A surgical cutter's steel shank, 2.38 mm across, spins at 80,000 rpm inside a thin sleeve, on two ball bearings near each end; this part keeps the two bearings of a pair apart, so that the shank does not whirl. The bearings measure 2.38 × 4.76 × 2.38 mm, their inner rings are 3.1 mm across outside, and they sit in 4.80 mm bores with the outermost faces of the two pairs 85.8 mm apart. It gets wet with saline and is steam-sterilised, and 60 are needed a year.

The free length of shank between the pairs decides the whirl speed. For a steel shank simply held at both ends it is (π/2) × 5,050 m/s × 0.595 mm / L². With the bearings of each pair touching, L is 78.7 mm and the shank whirls near 46,000 rpm, below its working speed. A 12 mm spacer in each pair shortens L to 54.7 mm and lifts that to about 95,000 rpm.

The ring is turned from 304 stainless, which stands saline and steam, then parted off and faced to length, because its two ends set the bearings.

It is 4.6 mm outside, so it slips into the 4.80 mm bore. The 3.6 mm bore clears the inner rings and leaves 0.6 mm round the shank, so it touches only the outer rings, which stand still. Chamfers of 0.1 mm keep the outer edges free of burrs.

The part in build123d (millimetres):

```python
"""Bearing spacer. Parts the outer rings at each end of the sleeve, so that the cutter's shank does not whirl at its working speed."""

import math
from build123d import *

SLEEVE_SPACER = (4.6, 3.6, 12)  # outside, bore and length


def outline(corners):
    """A face through corners (x, y) or (x, y, radius)."""
    points, runs = [Vector(*c[:2]) for c in corners], []
    for k, corner in enumerate(corners):
        p, radius = points[k], corner[2] if len(corner) > 2 else 0
        a, b = (points[k - 1] - p).normalized(), (points[(k + 1) % len(points)] - p).normalized()
        half = math.acos(max(-1, min(1, a.dot(b)))) / 2
        setback = radius / math.tan(half)
        runs.append((p + a * setback, p + (a + b).normalized() * radius * (1 / math.sin(half) - 1), p + b * setback) if radius else (p,))
    edges = []
    for run, after in zip(runs, runs[1:] + runs[:1]):
        edges += [Edge.make_three_point_arc(*run)] if len(run) == 3 else []
        edges += [Edge.make_line(run[-1], after[0])] if (run[-1] - after[0]).length > 1e-6 else []
    face = Face(Wire(edges))
    return face if face.normal_at().Z > 0 else -face


def chamfered(corners):
    """A turned section as points (r, z), from corners (diameter, z) or (diameter, z, chamfer)."""
    points, out = [Vector(c[0] / 2, c[1]) for c in corners], []
    for k, corner in enumerate(corners):
        near = (points[k - 1], points[(k + 1) % len(points)])
        out += [points[k] + (q - points[k]).normalized() * corner[2] for q in near] if len(corner) > 2 else [points[k]]
    return [(round(p.X, 4), round(p.Y, 4)) for p in out]


def turned(corners, mode=Mode.ADD):
    revolve(Plane.XZ * outline(chamfered(corners)), Axis.Z, mode=mode)


d, bore, length = SLEEVE_SPACER
with BuildPart() as part:
    turned([(bore, 0), (d, 0, 0.1), (d, length, 0.1), (bore, length)])

result = part.part
```
